Fitters work under a raised, empty lift table. A swinging safety strut must hold the table up even if its drive is taken apart.

Datum: the strut's pivot, a 12 mm shoulder screw standing 16 mm out from an upright steel face.
- Stowed, it lies level to the rear, on a ledge 20 mm below the pivot.
- Nuts 8 mm high stand on the ledge, 85 and 345 mm behind the pivot, starting 16.5 mm out from the face.
- Raised, it leans forward on a round post 25 mm thick, centred 35 mm ahead of the pivot and ending 151 mm above it. On the post stands a polyurethane buffer, equally thick and 15 mm high.
- The table's flat rail is 466 mm above the pivot at full height, and comes down onto the strut.
- Load 1 kN.
- Set by hand; must not fall back.
- 60 a year.

The strut must stay up by itself, so it has to lean past upright. With a 25 mm wide bar, the buffer's top edge stops it 3.4° beyond, or the post 3.8° beyond if the buffer gives or is missing. Either way the table's weight then presses it forward against its stop.

It reaches 450 mm from the pivot. That leaves about 16 mm under the fully raised rail: enough to swing it in, and little for the table to sink.

Thickness is 15 mm, which turns freely on the 16 mm shoulder and passes the nuts on the ledge. Buckling is no concern: π² × 210,000 × 7,030 / 450² = 72 kN against 1 kN.

The free end is 32.5 mm deep: stowed, this heel rests on the ledge and keeps the bar level. One laser cut from S235 plate gives the whole outline; the 12.2 mm eye is drilled.

CAD program (FreeCAD, mm):

```python
"""The strut as stowed, drawn flat: the pivot is the origin, x points to the rear, y up, and z out from the steel face.
GIRDER_TOP and PROP_Z are heights over the floor; the ledge is at GIRDER_TOP + BASE_T, the pivot at PROP_Z."""

import FreeCAD as App
import Part
from FreeCAD import Vector

GIRDER_TOP = 430
BASE_T = 6
PROP_Z = 456
PROP_L = 450
PROP_W = 25
PROP_T = 15
PROP_EYE = 12.2


def upright_edges(shape, x):
    """The edges along z at the given x."""
    return [e for e in shape.Edges
            if e.BoundBox.ZLength > PROP_T / 2 and abs(e.CenterOfMass.x - x) < 0.01]


half, heel = PROP_W / 2, GIRDER_TOP + BASE_T - PROP_Z
points = [(-half, -half), (PROP_L - 45, -half), (PROP_L - 35, heel), (PROP_L, heel), (PROP_L, half), (-half, half)]
outline = Part.makePolygon([Vector(x, y, 0) for x, y in points + points[:1]])
p = Part.Face(outline).extrude(Vector(0, 0, PROP_T))
p = p.makeFillet(12, upright_edges(p, -half))
p = p.makeFillet(3, upright_edges(p, PROP_L))
p = p.cut(Part.makeCylinder(PROP_EYE / 2, PROP_T))

result = p
Part.show(result)
```
